- A robot's cast aluminium forearm has a round opening in its side, which served its casting core and lets a hand in. This part shuts it.
- The opening is about 81 mm across at its face. Round it lies a flat milled face, about 134 mm across.
- Four M6 threads, 11 mm deep, lie on a 112 mm circle about the opening's centre, at 45° to the arm's length.
- No load but its own weight, the arm's movement and an occasional knock.
- Wood dust outside; the hollow inside should stay clean.
- Yearly need: 500.

A plain disc does this job. Its diameter of 134 mm covers the milled face to its edge, so no bare metal is left round it. The four 6.6 mm holes lie on the 112 mm circle. Outside them 7.7 mm of metal remains, and inside them a ring of about 12 mm lies flat on the face before the opening begins; that ring keeps coarse dust out of this opening without a gasket. But the hollow doesn't stay clean with this part alone: near the wrist a second core hole, about 90 mm across, and a 38 mm hole stand open, and a gasket here would not change that. Both must be shut with rubber plugs, and the unused M8 threads that go through the arm's wall with screws.

I make it from 4 mm S235. It stays flat between the screws and survives a knock that would dent thin sheet. Steel costs less than aluminium, and so small a disc adds only about 0.4 kg to the arm.

It is laser cut, tumbled to break the edges, and powder coated. It needs no bend, thread or machined face.

The model, in FreeCAD:

```python
"""Hand hole cover."""

import FreeCAD as App
import Part
from FreeCAD import Vector
from math import cos, radians, sin

CLEAR = {3: 3.4, 4: 4.5, 5: 5.5, 6: 6.6, 8: 9, 10: 11, 12: 13.5, 16: 17.5, 20: 22, 24: 26}
HAND_HOLE_SCREWS = 56
COVER_T = 4


def polar(r, angle, about=(0, 0)):
    return about[0] + r * cos(radians(angle)), about[1] + r * sin(radians(angle))


def circle_of(r, count, start=0, about=(0, 0)):
    return [polar(r, start + 360 * k / count, about) for k in range(count)]


HAND_COVER_D, HAND_COVER_SCREWS = 134, circle_of(HAND_HOLE_SCREWS, 4, 45)

cover = Part.makeCylinder(HAND_COVER_D / 2, COVER_T)
holes = [Part.makeCylinder(CLEAR[6] / 2, COVER_T + 2, Vector(x, y, -1)) for x, y in HAND_COVER_SCREWS]
cover = cover.cut(holes)

result = cover
Part.show(result)
```
